- Datum: middle of the weigh conveyor's underside; x toward the infeed, y rearward, z up.
- Job: rear side of a scale's cradle; carries conveyor and motor, backs the toothed belt's guard.
- Conveyor side rests on top, y 234 to 250. Two 6 mm pins at x ±130, y 245 stand 10 proud; it tilts off them by 4.5° about x -265.
- Against y 240: load bar, M8 at x -101, -81, -61, -41, z -60.5; struts, M6 at x ±150, z -22.
- Latch outside: M4 at x ±16, z -24.
- Motor face at y 240: shaft x -178, z -69; boss 34; M6 on a 73.5 square centred 18 lower. It shifts 8 toward the drum axis (x -310, z 30) and 4 away.
- Guard: 54 wide; M5 posts 73 and 103 from drum toward shaft.
- Overload stop: x -292.5, y 245, z -27.3, up to 1000 N.
- Damp wiping. 200 yearly.

One plate holds conveyor, motor and guard, so the toothed belt's two axes are set from the same piece. It is 6061-T6, 10 thick: a laser-cut blank, milled, drilled and anodised. The thickness leaves 2 mm of metal either side of the 6 mm pins.

- **Top edge.** It is flat as far as x -265, then falls at 5.7°, so the conveyor can tilt its 4.5°. At that angle the nearer pin hole has risen 135 x tan 4.5° = 10.6 mm, just clear of the 10 mm pin.
- **Motor lobe.** It reaches z -140, behind the whole motor flange, and closes most of the guard's back.
- **Slots.** They run 12 mm along the line between the shafts, so the motor tensions its belt without turning.
- **Stop flat at z -26.** It leaves the 1.3 mm gap. 1000 N x 14.5 mm on the 10 x 25 section behind it gives about 14 MPa.
- **Pin seats** are 5.98, a press fit.

The part in FreeCAD (millimetres):

```python
"""Motor cheek. The plate's middle lies on y = 0, which is y 245 from the brief's datum; x and z are the brief's."""

import math

import FreeCAD as App
import Part
from FreeCAD import Vector

BOTH = (-1, 1)
LINE_Z = 780  # top of the weigh belt, above the floor
CLEAR = {3: 3.4, 4: 4.5, 5: 5.5, 6: 6.6, 8: 9, 16: 17}
PIN_PRESS = 0.02
LEAD = 0.5  # lead-in chamfer of the pin seats
STAND_Z1 = 550
PAD_T = 8
BELT_T = 2
DRUM_X = 310
DRUM_D = 66
DRUM_Z = LINE_Z - BELT_T - DRUM_D / 2
SIDE_H = 60
SIDE_Z0 = DRUM_Z - SIDE_H / 2
BASE_T = 10
BASE_Z0 = STAND_Z1 + PAD_T
BASE_Z1 = BASE_Z0 + BASE_T
CELL_H = 62
CELL_END_X = 71
SPACER_T = 7
SPACER_SUNK = 1
CELL_Z = BASE_Z1 + SPACER_T - SPACER_SUNK
LOAD_X, LOAD_L, LOAD_T = -CELL_END_X, 80, 25
LOAD_Z = CELL_Z + CELL_H + SPACER_T - SPACER_SUNK
CHEEK_T, CHEEK_HALF, CHEEK_EDGE, CHEEK_SCREW_XS = 10, 185, 35, (-30, -10, 10, 30)  # the screws from the load plate's middle
TILT_X = -265  # the conveyor tilts off its pins about this corner, which lies so that the toothed belt isn't stretched
LOBE_H = 26  # above the flat that meets its overload stop
MOTOR_LOBE = [(TILT_X, 0), (-305, -4), (-305, -LOBE_H), (-278, -LOBE_H), (-255, -54), (-232, -140), (-124, -140)]  # it carries the motor and closes the belt guard
STRUT_X = 150
STRUT_Z = 693
PIN_X, PIN_D, PIN_L = 130, 6, 20
LATCH_DROP = 24
LATCH_SCREW_X = 16
GEAR_OFFSET = 18
GEAR_BOLTS = 73.5
GEAR_BOSS = 34
MOTOR_SLOT, BELT_SLACK = 8, 4  # travel that tensions the toothed belt; more toward the drum lets the belt over the flanges
PULLEY_TEETH = 24
TOOTH_PITCH = 5
TOOTH_BELT_TEETH = 90
TOOTH_BELT_C = (TOOTH_BELT_TEETH - PULLEY_TEETH) * TOOTH_PITCH / 2
TOOTH_BELT_DIP = 37  # degrees, from the drum down to the motor
GUARD_POSTS = (73, 103)


def grid(pitches, at=(0, 0)):
    """The four corners of a hole pattern."""
    return [(at[0] + a * pitches[0] / 2, at[1] + b * pitches[1] / 2) for a in BOTH for b in BOTH]


def cross_hole(x, z, d):
    """A cutter along y, through the cheek."""
    return Part.makeCylinder(d / 2, 2 * CHEEK_T, Vector(x, -CHEEK_T, z), Vector(0, 1, 0))


def slot(place, travel, width):
    """A cutter along the place's y, with its travel along the place's x."""
    a, r, y = travel / 2, width / 2, -CHEEK_T
    wire = Part.Wire([
        Part.makeLine(Vector(-a, y, -r), Vector(a, y, -r)),
        Part.Arc(Vector(a, y, -r), Vector(a + r, y, 0), Vector(a, y, r)).toShape(),
        Part.makeLine(Vector(a, y, r), Vector(-a, y, r)),
        Part.Arc(Vector(-a, y, r), Vector(-a - r, y, 0), Vector(-a, y, -r)).toShape(),
    ])
    cutter = Part.Face(wire).extrude(Vector(0, 2 * CHEEK_T, 0))
    return cutter.transformed(place.toMatrix())


def seat(body, places, d, depth):
    """Fitting bores with a lead-in."""
    for p in places:
        bore = Part.makeCylinder(d / 2, depth, p - Vector(0, 0, depth))
        lead_in = Part.makeCone(d / 2, d / 2 + LEAD, LEAD, p - Vector(0, 0, LEAD))
        body = body.cut(bore).cut(lead_in)
    return body


MOTOR_BOLTS = grid((GEAR_BOLTS, GEAR_BOLTS), (0, -GEAR_OFFSET))  # about a gear motor's shaft


def cheek(outfeed_end):
    """A side of the cradle about y = 0, with its top edge at z = 0."""
    low = LOAD_Z - SIDE_Z0
    outline = [(LOAD_X + LOAD_L / 2, low), (CHEEK_HALF, -CHEEK_EDGE), (CHEEK_HALF, 0), *outfeed_end, (LOAD_X - LOAD_L / 2, low)]
    points = [Vector(x, -CHEEK_T / 2, z) for x, z in outline]
    plate = Part.Face(Part.makePolygon(points + points[:1])).extrude(Vector(0, CHEEK_T, 0))
    plate = plate.makeFillet(8, [e for e in plate.Edges if e.BoundBox.YLength > CHEEK_T / 2])
    holes = [cross_hole(LOAD_X + x, low + LOAD_T / 2, CLEAR[8]) for x in CHEEK_SCREW_XS]
    holes += [cross_hole(s * STRUT_X, STRUT_Z - SIDE_Z0, CLEAR[6]) for s in BOTH]
    holes += [cross_hole(s * LATCH_SCREW_X, -LATCH_DROP, 4) for s in BOTH]
    plate = plate.cut(holes)
    return seat(plate, [Vector(s * PIN_X, 0, 0) for s in BOTH], PIN_D - PIN_PRESS, PIN_L / 2 + 1)


blank = cheek(MOTOR_LOBE)
dip = math.radians(TOOTH_BELT_DIP)
drum, toward_motor = Vector(-DRUM_X, 0, SIDE_H / 2), Vector(math.cos(dip), 0, -math.sin(dip))
tilt = App.Rotation(Vector(0, 1, 0), TOOTH_BELT_DIP)

# the motor slides in these slots to tension its belt
motor = drum + toward_motor * (TOOTH_BELT_C - BELT_SLACK / 2)
cutters = [slot(App.Placement(motor, tilt), MOTOR_SLOT + BELT_SLACK, GEAR_BOSS + 2)]
for x, z in MOTOR_BOLTS:
    cutters.append(slot(App.Placement(motor + Vector(x, 0, z), tilt), MOTOR_SLOT + BELT_SLACK, CLEAR[6]))

# guard posts, M5
for x in GUARD_POSTS:
    post = drum + toward_motor * x
    cutters.append(cross_hole(post.x, post.z, 5))

result = blank.cut(cutters).removeSplitter()
Part.show(result)
```
